- Hidden frame welded behind a rack unit's front panel; joins it to chassis and cover. 2,000 a year.
- Datum: mid-width, panel face, underside; mm. Panel's back: y 1.2.
- Chassis floor: top z 1.5; screw holes x ±65/±195, y 16.5. Board posts begin at y 23.9.
- Cover: underside z 42.8, inner sides x ±218; M3 side screws y 7.5, z 7/37. It is set down with its front edge at y 29.6, then slides forward 15.
- Cover tongues: 30 wide, x −110/0/110, z 41.6 to 42.8, tips bent 1 lower, reaching y 8.1.
- Sockets, width×height (x, z): 31×12.4 (−154, 13.8); 15.8×12.4 (−119, 13.8); 14.6×7.2, x −74.3/−48.1/−21.9, z 12; 7.7×3.9 (−95.8, 9.55). Panel windows: 0.5 larger all round. Earth fingers press at y 1.8.
- Lamps, 3 across: z 28.4/34.4; x 119 and 17 from −159, pitch 11.1. Reset pin, 2: (−179.5, 11.8).
- Lamp-board posts, holes 4.2: x −171/34/82/129, z 31.4; (−86.85, 21.4).

One folded piece of 1.2 mm galvanised steel can do all the joining. It is turret-punched, with a ledge above and below and a tab at each end.

- **Top ledge:** ends at y = 34 mm, so the cover first lands on 4.4 mm of it and then slides home. Three notches, 34 mm wide, let the tongues through.
- **Bottom ledge:** ends at y = 21.5 mm. It reaches past the floor screws and stops 2.4 mm short of the board posts.
- **Threads:** drawn collars double the sheet to 2.4 mm of M3 thread, in the bottom ledge and the end tabs.
- **Windows:** as wide and high as the panel's, so that one set of jig plugs lines up both pieces. Their edges stay free of powder, because the earth fingers bear at y = 1.8, the middle of this sheet.
- **Lamp and reset holes:** 4.2 mm, the size of the post holes. That leaves 0.6 mm round each lamp.

The part in FreeCAD (millimetres):

```python
"""Front frame. Spot-welded inside the panel: ledges for cover and floor, and a tapped tab at each end"""

import FreeCAD as App
import Part
from FreeCAD import Vector

WIDTH = 438.4
HEIGHT = 44
T, TRAY_T, R = 1.2, 1.5, 1.2  # zinc-coated sheet, the tray's sheet, inside bend radius
FIT = 0.3  # at folded corners, and inside the cover's sides until their screws draw them in
BOTTOM_LIP = 11
TOP_LEDGE = 34
BOTTOM_LEDGE = 21.5
RELIEF = 3.5
TONGUES_X = (-110, 0, 110)
NOTCH_W = 34
NOTCH_Y = 6.5
BRACKET_Z = (7, 37)
SIDE_SCREWS = [(7.5, z) for z in BRACKET_Z] + [(312, 23)]  # y, z; the front collars clear the brake's die
FLOOR_SCREWS = [(x, 16.5) for x in (-195, -65, 65, 195)]
M3 = 3
COLLAR_H = 1.2
STANDOFF_D = 4.2
HALF = WIDTH / 2
INNER = HALF - T - FIT  # outside of tray and frame
TRAY_TOP = HEIGHT - T
STANDOFF_H, PCB = 6, 1.6
DECK = STANDOFF_H + PCB  # top of the boards
RESET_X = -179.5
RESET_H = 4.2
TWIN_X, CONSOLE_X, MINI_X = -154, -119, -95.8
USB_X = [-74.3 + 26.2 * i for i in range(3)]
USB_W = 14.6
USB_H = 7.2
USB_AXIS = 4.4
MINI_W = 7.7
MINI_H = 3.9
LAMP_X = -159
LAMP_PITCH = 11.1
LINK_X = 119
LAMP_ROWS = (34.4, 28.4)
LAMP_COLUMNS = [LAMP_X + LAMP_PITCH * i for i in range(17)] + [LINK_X]  # power, 16 ports, LAN
LAMPS = [(x, z) for z in LAMP_ROWS for x in LAMP_COLUMNS]
PLAY = 0.5  # round a socket in its window, enough for bends, weld and powder
CONSOLE, TWIN = (15.8, 12.4, 16, 1, 1), (31, 12.4, 16, 2, 1)
LIGHT_Z = sum(LAMP_ROWS) / 2
EAR_X = LAMP_X + 6.5 * LAMP_PITCH
EAR_DROP = 14
LIGHT_HOLES = [(x, 0) for x in (-171, 34, 82, 129)] + [(EAR_X, 4 - EAR_DROP)]
LIGHT_POSTS = [(x, LIGHT_Z + y) for x, y in LIGHT_HOLES]
FRONT_WINDOWS = ([(x, DECK + j[1] / 2, j[0] + 2 * PLAY, j[1] + 2 * PLAY, 0) for x, j in ((TWIN_X, TWIN), (CONSOLE_X, CONSOLE))]
                 + [(x, DECK + USB_AXIS, USB_W + 2 * PLAY, USB_H + 2 * PLAY, 1.5) for x in USB_X])
MINI_WINDOW = (MINI_X, DECK + MINI_H / 2, MINI_W + 2 * PLAY, MINI_H + 2 * PLAY, 0)
FRAME_WINDOWS = FRONT_WINDOWS + [MINI_WINDOW]  # as large as the panel's: the welding jig's plugs pass through both

X, Y, Z = Vector(1, 0, 0), Vector(0, 1, 0), Vector(0, 0, 1)


def edges_along(shape, axis):
    return [e for e in shape.Edges if e.tangentAt(e.FirstParameter).cross(axis).Length < 1e-6]


def bent(strip, along):
    """Round the two bends of a square-cornered channel that opens to the back."""
    for y, radius in ((2 * T, R), (T, R + T)):
        corners = [e for e in edges_along(strip, along) if abs(e.CenterOfMass.y - y) < 1e-6]
        strip = strip.makeFillet(radius, corners)
    return strip


# front with the ledges for cover and floor
profile = Part.makePolygon([Vector(RELIEF - INNER, y, z) for y, z in (
    (TOP_LEDGE, TRAY_TOP), (T, TRAY_TOP), (T, TRAY_T), (BOTTOM_LEDGE, TRAY_T),
    (BOTTOM_LEDGE, TRAY_T + T), (2 * T, TRAY_T + T), (2 * T, TRAY_TOP - T), (TOP_LEDGE, TRAY_TOP - T),
    (TOP_LEDGE, TRAY_TOP),
)])
ledges = Part.Face(profile).extrude(X * (2 * (INNER - RELIEF)))
notches = [
    Part.makeBox(NOTCH_W, TOP_LEDGE, T, Vector(x - NOTCH_W / 2, NOTCH_Y, TRAY_TOP - T))
    for x in TONGUES_X
]
frame = bent(ledges, X).cut(notches)

# front with the end tabs
profile = Part.makePolygon([Vector(x, y, TRAY_T + RELIEF) for x, y in (
    (-INNER, BOTTOM_LIP), (-INNER, T), (INNER, T), (INNER, BOTTOM_LIP),
    (INNER - T, BOTTOM_LIP), (INNER - T, 2 * T), (T - INNER, 2 * T), (T - INNER, BOTTOM_LIP),
    (-INNER, BOTTOM_LIP),
)])
ends = Part.Face(profile).extrude(Z * (TRAY_TOP - TRAY_T - 2 * RELIEF))
tabs = [
    Part.makeBox(T, BOTTOM_LIP - T - RELIEF, TRAY_TOP - TRAY_T - 2 * (T + FIT),
                 Vector(x, T + RELIEF, TRAY_T + T + FIT))
    for x in (-INNER, INNER - T)
]
frame = frame.fuse([bent(ends, Z)] + tabs)

# tapped collars for the side screws
frame = frame.fuse([
    Part.makeCylinder((M3 + T) / 2, COLLAR_H, Vector(x, y, z), X)
    for x in (T - INNER, INNER - T - COLLAR_H)
    for y, z in SIDE_SCREWS[:2]
])
frame = frame.cut([
    Part.makeCylinder(M3 / 2, 2 * HALF, Vector(-HALF, y, z), X)
    for y, z in SIDE_SCREWS[:2]
])

# tapped collars for the floor screws
frame = frame.fuse([
    Part.makeCylinder((M3 + T) / 2, COLLAR_H, Vector(x, y, TRAY_T + T))
    for x, y in FLOOR_SCREWS
])
frame = frame.cut([
    Part.makeCylinder(M3 / 2, 4 * T, Vector(x, y, TRAY_T - T))
    for x, y in FLOOR_SCREWS
])

# openings in the front
openings = []
for x, z, w, h, r in FRAME_WINDOWS:
    window = Part.makeBox(w, 2 * T, h, Vector(x - w / 2, 0, z - h / 2))
    if r:
        window = window.makeFillet(r, edges_along(window, Y))
    openings.append(window)
for x, z in LAMPS + [(RESET_X, DECK + RESET_H)] + LIGHT_POSTS:
    openings.append(Part.makeCylinder(STANDOFF_D / 2, 2 * T, Vector(x, 0, z), Y))
frame = frame.cut(openings)

result = frame.removeSplitter()
Part.show(result)
```
